Design the part that holds a fingertip under the actuated band of a rehabilitation glove. Sizes are in mm from the band's underside, below the last actuator block; forward is toward the fingertip.

- The band is 21 wide and 2 thick and ends 17 forward, with R5 corners. The part is sewn along its edges and closes the space below it. A soft lining on the band's underside, 16.8 wide and 1.5 thick, ends 7 forward.
- The fingertip is about 16 wide and 14 thick. Straight, it ends 16 behind the datum; in a fist it slides on by up to 22, to 6 forward.
- The band bends up to 45° at 10.75, 32.25 and 53.75 behind the datum. A finger crease lies under the second bend.
- In a fist the stretched band pulls the front of the part back on the fingertip with 8 N. Vacuum does so with about as much when it opens the hand.
- Stiff, insensitive fingers have to be fed in, so nothing inside may catch or rub.
- 80,000 a year.

Insensitive skin rules out seams under the finger, so the pocket is one piece of 2 mm neoprene, shaped on a hot last and trimmed, without darts. The band forms its roof.

Inside it is 17 mm wide and 15 mm deep, with a full, rounded section. The band's soft lining takes 1.5 mm of that depth, so the cloth stretches slightly over a 14 mm fingertip. It reaches about 14 mm forward under the band, so a curling finger has room to slide. The palm side rises to the front in one R48 arc. That slope comes down on the fingertip when the band stretches in a fist or vacuum draws it back, and spreads the 8 N over the pad.

The mouth lies 52 mm back, just short of the third bend, so the pocket has to fold at only two places. Under the second bend a slit 14 mm long runs across the palm side, over the crease, where the cloth would otherwise bunch against the skin. At the first bend the cloth puckers.

The part in FreeCAD (millimetres):

```python
"""Finger pocket. A smooth sleeve in one piece, round at its mouth and flat and broad at its nose; it puckers when the digit bends.
The origin lies on the band's top, 2 above the brief's datum; x points forward and z up. The band is called the strip here, and its front end the tongue."""

import math
import FreeCAD as App
import Part
from FreeCAD import Vector

PITCH = 21.5
CLOTH = 2
FINGER_W = 21
TONGUE_L, TONGUE_R = 17, 5  # how far the strip runs past the origin, and its corners
POCKET_L = 52
POCKET_DEPTH, POCKET_FULL, KEEL_W = 17, 2.6, 4  # under the strip; how full its section is (2 is an ellipse); the flat between its flanks
NOSE_R = 48  # the palm side rises to the tongue in one arc
SLIT_L, SLIT_W, SLIT_X = 14, 2.4, -1.5 * PITCH


def pocket_level(width, depth, inset=0):
    """A pocket, or what lies this far inside it, at a depth under the strip: its half width, the x of its nose, and the nose's corner radius."""
    flank = (1 - (depth / (POCKET_DEPTH - inset)) ** POCKET_FULL) ** (1 / POCKET_FULL)
    rise = lambda radius, down: math.sqrt(max(radius**2 - (NOSE_R - POCKET_DEPTH + down) ** 2, 0))
    half = KEEL_W / 2 + ((width - KEEL_W) / 2 - inset) * flank
    return half, TONGUE_L - rise(NOSE_R, 0) + rise(NOSE_R - inset, depth), KEEL_W / 4 + (TONGUE_R - inset - KEEL_W / 4) * flank


def pocket_body(width, length, inset=0):
    """A pocket's outer body, or with an inset the last that it is shaped on. It hangs from the strip's underside."""
    levels = []
    for angle in range(0, 91, 10):
        depth = (POCKET_DEPTH - inset) * math.sin(math.radians(angle))
        half, nose, corner = pocket_level(width, depth, inset)
        z = -CLOTH - depth
        start = nose - corner  # where the nose's corners begin
        side = half - corner
        bulge = corner * math.sqrt(0.5)
        back_right, back_left = Vector(-length, -half, z), Vector(-length, half, z)
        right, front_right = Vector(start, -half, z), Vector(nose, -side, z)
        front_left, left = Vector(nose, side, z), Vector(start, half, z)
        curves = [
            Part.LineSegment(back_right, right),
            Part.Arc(right, Vector(start + bulge, -side - bulge, z), front_right),
            Part.LineSegment(front_right, front_left),
            Part.Arc(front_left, Vector(start + bulge, side + bulge, z), left),
            Part.LineSegment(left, back_left),
            Part.LineSegment(back_left, back_right),
        ]
        levels.append(Part.Wire([c.toShape() for c in curves]))
    return Part.makeLoft(levels, True, False, False, 8)


def slit_outline():
    """The slit over a finger's crease, as it gapes."""
    arcs = []
    for way in (1, -1):
        arc = Part.Arc(Vector(0, -way * SLIT_L / 2, 0), Vector(way * SLIT_W / 2, 0, 0), Vector(0, way * SLIT_L / 2, 0))
        arcs.append(arc.toShape())
    return Part.Face(Part.Wire(arcs))


width = FINGER_W
length = POCKET_L
slit = True

body, room = pocket_body(width, length), pocket_body(width, length + 1, CLOTH)
pocket = body.cut(room)
if slit:
    opening = slit_outline().translated(Vector(SLIT_X, 0, -POCKET_DEPTH / 2))
    pocket = pocket.cut(opening.extrude(Vector(0, 0, -POCKET_DEPTH)))

result = pocket
Part.show(result)
```
